- Closes the box that keeps two circuit boards of an outdoor robot dry.
- Datum: centre of the box's top; x to the side, y rearward.
- The box is 254 × 84 mm inside. A foam gasket, 5 mm wide, runs round that opening and must be pressed down by 1 mm; it pushes back with about 0.25 N per mm of length.
- Seven screw bosses, 7 mm across, for 2.9 mm tapping screws: (±134.5, ±38), (0, −50.5) and (±38, 50.5). They lie outside the gasket.
- Room: sensors on the drive motors begin 142 mm to each side; upright leads pass 59 mm ahead.
- Damp, dust and clippings. Opened for repairs.
- 20 a year.

The gasket seals only if the lid stays flat between screws. The longest gap is 135 mm, along the front. Taken as a free strip 13 mm wide, 2 mm steel bows by 5 × 0.25 × 135⁴ / (384 × 206,000 × 8.7) = 0.6 mm, which still leaves some squeeze. The sheet beyond that strip stiffens it further. At 1 mm thickness the same strip would be eight times as soft, and the seal could open.

A flat plate is therefore enough, with no folded rim. It measures 278 × 110 mm, which covers the bosses by about 1 mm and stays 3 mm from the motor sensors and 4 mm from the leads.

It has seven 3.4 mm holes and 8 mm corner radii. DC01 is laser cut and powder coated against damp.

The part in build123d (millimetres):

```python
"""Box lid."""

from build123d import *

Z = Vector(0, 0, 1)
RIGHT, LEFT = SIDES = (-1, 1)
CLEAR = {3: 3.4, 4: 4.5, 5: 5.5, 6: 6.6, 8: 9, 10: 11}  # ISO 273 clearance holes
BOX_LID_T = 2
BOX_SPAN = (269, 101)
BOX_END_PITCH = 76
BOX_REAR_X = 38


def grid(w, h):
    return [(i * w / 2, j * h / 2) for i in SIDES for j in SIDES]


BOX_SCREWS = [*grid(BOX_SPAN[0], BOX_END_PITCH), (0, -BOX_SPAN[1] / 2), *[(s * BOX_REAR_X, BOX_SPAN[1] / 2) for s in SIDES]]
DOWN = (Align.CENTER, Align.CENTER, Align.MAX)
CUT = Mode.SUBTRACT


def spot(at, way=Z, x=None):
    """A place whose z axis points along way."""
    return Location(Plane(Vector(at), x_dir=x, z_dir=way))


def holes(d, points, way=Z, depth=None):
    """Holes that enter from the side way; without a depth they go through."""
    with Locations(*[spot(p, way) for p in points]):
        Cylinder(d / 2, depth or 1500, align=DOWN if depth else Align.CENTER, mode=CUT)


def block(size, at, r=0, mode=Mode.ADD):
    """A block that stands on at, with its upright edges rounded."""
    with BuildSketch(Plane(Vector(at))) as base:
        RectangleRounded(*size[:2], r) if r else Rectangle(*size[:2])
    extrude(base.sketch, amount=size[2], mode=mode)


with BuildPart() as lid:
    block((BOX_SPAN[0] + 9, BOX_SPAN[1] + 9, BOX_LID_T), (0, 0, 0), 8)
    holes(CLEAR[3], BOX_SCREWS)

result = lid.part
```
